This is the front wall of a drawer box, 1,500 a year, to which a separate 19 mm show front is attached. The side walls are 70 mm high with inner faces 831.8 mm apart, and have upright slots 8.2 mm wide and 8 mm deep that start level with this wall's inner face; a 6 mm bottom lies 12 mm above the lower edges and reaches 4.8 mm into the wall. Four 4 × 30 mm screws with 14 mm washer heads pass through from inside at 125 and 375 mm either side of the middle, 31.9 mm above the lower edge, and must bite 14 mm into the show front, let it be set 2 mm in any direction, then hold it against a 200 N downward lean.

A 16 mm beech wall leaves the 30 mm screws their 14 mm of bite. It is moulded with a groove 5 mm deep and 6.2 mm high for the bottom, then sawn to 847.4 mm.

Each end is rebated from the outer face to a tongue 8 mm thick and 7.8 mm long. The side's slot therefore has 0.2 mm to spare in width and depth for glue, and a cutter can reach the joint from one side.

The four screw holes are 8 mm in diameter, giving a 4 mm screw 2 mm of movement every way. At full offset the 14 mm head still overlaps the hole's edge by 1 mm. Friction holds the setting: 200 N over four screws at a friction coefficient of 0.3 needs about 170 N of clamping from each.

The model, in OpenSCAD:

```openscad
// Drawer inner front.
//
// z = 0 is halfway up the wall, 35 mm above its lower edge; y = 0 is its inner face, and y runs toward the show front.

$fn = 96;

LENGTH = 1520;
HEIGHT = 457;
TOP_T = 32;
OVERHANG = 5;
POST = 62;
RAIL_H = 25;
EDGE_R = 1.5;
OPENING_H = 90;
GLUE_FIT = 0.2;
// boards that carry the drawer's slides: thickness, and distance in from the table's posts
BEARER_T = 18;
BEARER_INSET = 230;
FRONT_SCREW_PITCH = 250;
FRONT_SCREWS = 4;
ADJUST = 2;  // each way, for setting the show front
WALL_T = 16;
WALL_H = 70;
BOTTOM_T = 6;
BATTEN_T = 12;
// dado-and-rebate corners, bottom in grooves
TONGUE = 8;
BOTTOM_IN = 5;
SLIDE_W = 12.7;
SLIDE_FLOAT = 0.4;  // half of the 0.8 of extra width that a slide takes up
SCREW_D = 4;
TOP_Z = HEIGHT - TOP_T;
OPENING_Z = TOP_Z - RAIL_H - OPENING_H / 2;  // middle of the drawer opening
RAIL_Z = OPENING_Z - OPENING_H / 2 - RAIL_H;
POST_X = LENGTH / 2 - OVERHANG - POST;
BEARER_X = POST_X - BEARER_INSET - BEARER_T / 2;
BOX_W = 2 * (BEARER_X - BEARER_T / 2 - SLIDE_W - SLIDE_FLOAT);
BOX_Z = RAIL_Z + RAIL_H + SLIDE_W + SLIDE_FLOAT + WALL_H / 2;
INSIDE_W = BOX_W - 2 * WALL_T;
BOTTOM_Z = BATTEN_T - WALL_H / 2;
SLIDE_Z = OPENING_Z - BOX_Z;
FRONT_SCREW_XS = [for (i = [0 : FRONT_SCREWS - 1]) (i - (FRONT_SCREWS - 1) / 2) * FRONT_SCREW_PITCH];

half = INSIDE_W / 2 + TONGUE - GLUE_FIT;
eps = 0.01;

module groove() {
    translate([-half - eps, -eps, BOTTOM_Z])
        cube([2 * (half + eps), BOTTOM_IN + eps, BOTTOM_T + GLUE_FIT]);
}

module rebates() {
    for (side = [-1, 1])
        translate([side * (INSIDE_W + TONGUE) / 2 - TONGUE / 2, TONGUE, -WALL_H / 2 - eps])
            cube([TONGUE, WALL_T, WALL_H + 2 * eps]);
}

module wall() {
    rotate([90, 0, 90])
        linear_extrude(2 * half, center = true)
            offset(r = EDGE_R)
                translate([EDGE_R, EDGE_R - WALL_H / 2])
                    square([WALL_T - 2 * EDGE_R, WALL_H - 2 * EDGE_R]);
}

difference() {
    wall();
    groove();
    for (x = FRONT_SCREW_XS)
        translate([x, -eps, SLIDE_Z])
            rotate([-90, 0, 0])
                cylinder(d = SCREW_D + 2 * ADJUST, h = WALL_T + 2 * eps);
    rebates();
}
```
